- Keeps wheel spray off a robot's electronics while a motor swings with its suspension arm. Used rear left and, turned half round, front right; 300 a year.
- Datum: ground at the robot's middle; x left, y rear, z up. Millimetres, rear left.
- Motor: 35 across, along x at y 101, z 49, inner end x 56. Swings about y 51, z 49: 7° up, 2.6° down.
- Floor: plate at z 27, gasket to z 28, M3 screws from below at (49.2, 88) and (49.2, 114).
- Shell's arch: x 80.5 to 84.5, y 73 to 127, top z 77.2; its far side leans out, to y 129 at z 28; 3 mm foam, to be squeezed to 2.
- Foam arm wiper at y 67 to 73 needs backing at x 80.
- Motor lead, 3.6 across, leaves at x 58.5, y 84.5, toward the pivot; free for 40, then sealed and held. Its plug must pass.
- Pivot shaft ends at x 59.9.

A box with a bent duct growing out of it can't be milled in one piece, and 300 a year don't pay for a mould with cores. Sintered PA12 does it, with 1.6 mm walls, printed mouth up.

The box is open below, where the floor plate closes it. At full bump the motor's top reaches z 72.6 under a roof at 73.6. Its end clears the wall by 1.2 mm. The mouth's rim stands 2 mm inside the shell's arch, which sets the foam's squeeze.

The duct leads the cable inward round the pivot shaft's end, with 1.2 mm between them, and ends at y 44.5. The lead flexes beside the pivot, where the swing hardly changes its length. The duct is 7 mm wide inside and falls toward the well, so water drains back. Beyond it stands a bridge for a cable tie.

A 2.4 mm rib backs the wiper. Its lower end is ramped, so it slides past the foam as the well comes down.

The part in CadQuery (millimetres):

```python
"""Motor well LH."""

import cadquery as cq

WHEEL_R = 49
AXLE_Y = 101
AXLE_Z = WHEEL_R
ARM_LENGTH = 50
PIVOT_Y = AXLE_Y - ARM_LENGTH
BOTTOM = 24
ARCH_X = 84.5
ARCH_TOP = 77.2
ARCH_R = 9
BOSS_D, BOSS_H = 8, 9
WELL_X, WELL_FAR, WELL_WALL = 53.2, 122, 1.6
WELL_SCREWS = [(WELL_X - 4, AXLE_Y + v * 13) for v in (1, -1)]
SEAL_Y = 100
SEAL_SPAN = 54
SEAL_T = 4
SEAL_GAP = 2
SEAL_DRAFT = 2  # its far leg leans by this much, so that the shell wedges it as it comes down
SEAL_X, SEAL_NEAR, WELL_TOP = ARCH_X - SEAL_T, SEAL_Y - SEAL_SPAN / 2, ARCH_TOP - SEAL_GAP
WIPER_T = 6  # two foam halves round the arm, which meet at the pivot's height
WIPER_RAMP = (1.2, 6)
WIPER_BACK, WIPER_RIB = SEAL_X - 0.5, 2.4  # a rib of the well backs the inner leg: its face and thickness
LEAD_X = 58.5
DUCT_W, DUCT_H = 7, (15, 10)  # inside; height at the well, toward which it drains, and at the seal. The motor's plug passes through it endwise
DUCT_X, DUCT_BEND, DUCT_END = 53.6, PIVOT_Y + 6, PIVOT_Y - 6.5
BUNDLE = 3.6
BRIDGE, BRIDGE_SLOT = (5, 2, 8), (3.4, 2)  # the bar that a tie goes round: width, thickness and length; the slot behind it
TIE_Y = DUCT_END - SEAL_T - 0.5 - BRIDGE[2] / 2
FLOOR_T = 3
FLOOR = BOTTOM + FLOOR_T
FOOT_D = 6
FOOT_H = 1
SOLE, WIPER_LAND = FLOOR + FOOT_H, 2 * AXLE_Z - FLOOR


def tie_bridge(shelf):
    """What a cable tie holds leads on. They run along y, and it stands on the shelf at this height."""
    top = AXLE_Z - BUNDLE / 2
    slot_top = top - BRIDGE[1]
    bridge = (
        cq.Workplane("XY", origin=(DUCT_X, TIE_Y, shelf))
        .rect(BRIDGE[0], BRIDGE[2])
        .extrude(top - shelf)
    )
    slot = cq.Workplane("XY").box(BRIDGE[0] + 2, BRIDGE_SLOT[0], BRIDGE_SLOT[1])
    return bridge.cut(slot.translate((DUCT_X, TIE_Y, slot_top - BRIDGE_SLOT[1] / 2)))


def seal_seat(inset=0):
    """The arch round a motor well's rim; the origin lies on the floor gasket, under its middle, and x points away from the pivot."""
    half, top, r = SEAL_SPAN / 2 - inset, ARCH_TOP - SOLE - inset, ARCH_R - inset
    return (
        cq.Workplane("YZ", origin=(SEAL_X, SEAL_Y, SOLE))
        .polyline([(half + SEAL_DRAFT, 0), (half, top), (-half, top), (-half, 0)])
        .close()
        .extrude(SEAL_T)
        .edges("|X and >Z")
        .fillet(r)
    )


def well(wall=0):
    near, far, top, r = SEAL_NEAR + SEAL_GAP + wall, WELL_FAR - wall, WELL_TOP - wall, ARCH_R - SEAL_GAP - wall
    return (
        cq.Workplane("YZ", origin=(WELL_X + wall, 0, 0))
        .polyline([(near, SOLE), (far, SOLE), (far, top), (near, top)])
        .close()
        .extrude(ARCH_X - WELL_X)
        .edges("|X and >Z")
        .fillet(r)
    )


def duct_section(height, wall=0):
    return cq.Sketch().rect(DUCT_W + 2 * wall, height + 2 * wall).vertices().fillet(2.5 + wall)


def duct(rows, wall=0):
    """From the well, inward round the end of the pivot's shaft, to the seal."""
    sections = [duct_section(height, wall).moved(cq.Location(cq.Vector(x, 0, -y))) for x, y, height in rows]
    return cq.Workplane("XZ", origin=(0, 0, AXLE_Z)).placeSketch(*sections).loft(ruled=True)


def make_motor_well_lh():
    shelf, near = AXLE_Z - DUCT_H[1] / 2 - WELL_WALL - 0.2, SEAL_NEAR + SEAL_GAP
    rows = [(LEAD_X, near + WELL_WALL, DUCT_H[0]), (LEAD_X, near, DUCT_H[0]),
            (DUCT_X, DUCT_BEND, sum(DUCT_H) / 2), (DUCT_X, DUCT_END, DUCT_H[1])]
    tongue = [(TIE_Y - BRIDGE[2] / 2, shelf), (DUCT_END, shelf), (DUCT_END, shelf + 1),
              (DUCT_END + 6, shelf + 0.6), (DUCT_END + 6, shelf - 2), (TIE_Y - BRIDGE[2] / 2, shelf - 2)]
    rib = [(WIPER_BACK - WIPER_RIB, SOLE), (WIPER_BACK - WIPER_RAMP[0], SOLE), (WIPER_BACK, SOLE + WIPER_RAMP[1]),
           (WIPER_BACK, WIPER_LAND - 0.5), (WIPER_BACK - WIPER_RIB, WIPER_LAND - 0.5)]
    bosses = (
        cq.Workplane("XY", origin=(0.5, 0, SOLE))
        .pushPoints(WELL_SCREWS)
        .rect(BOSS_D + 1, BOSS_D)
        .extrude(BOSS_H - FOOT_H)
        .edges("|Z")
        .fillet(2)
    )
    body = (
        well()
        .union(seal_seat(SEAL_GAP))
        .union(duct(rows[1:], WELL_WALL))
        .union(cq.Workplane("YZ", origin=(DUCT_X, 0, 0)).polyline(tongue).close().extrude(BRIDGE[0] / 2, both=True))
        .union(tie_bridge(shelf))
        .union(cq.Workplane("XZ", origin=(0, near + 1, 0)).polyline(rib).close().extrude(WIPER_T + SEAL_GAP + 0.6))
        .union(bosses)
        .cut(well(WELL_WALL))
        .cut(duct(rows))
    )
    # a foot and an insert's hole under each boss
    under = cq.Workplane("XY", origin=(0, 0, FLOOR)).pushPoints(WELL_SCREWS)
    return body.union(under.circle(FOOT_D / 2).extrude(FOOT_H)).cut(
        cq.Workplane("XY", origin=(0, 0, FLOOR)).pushPoints(WELL_SCREWS).circle(4 / 2).extrude(7)
    )


result = make_motor_well_lh()
```
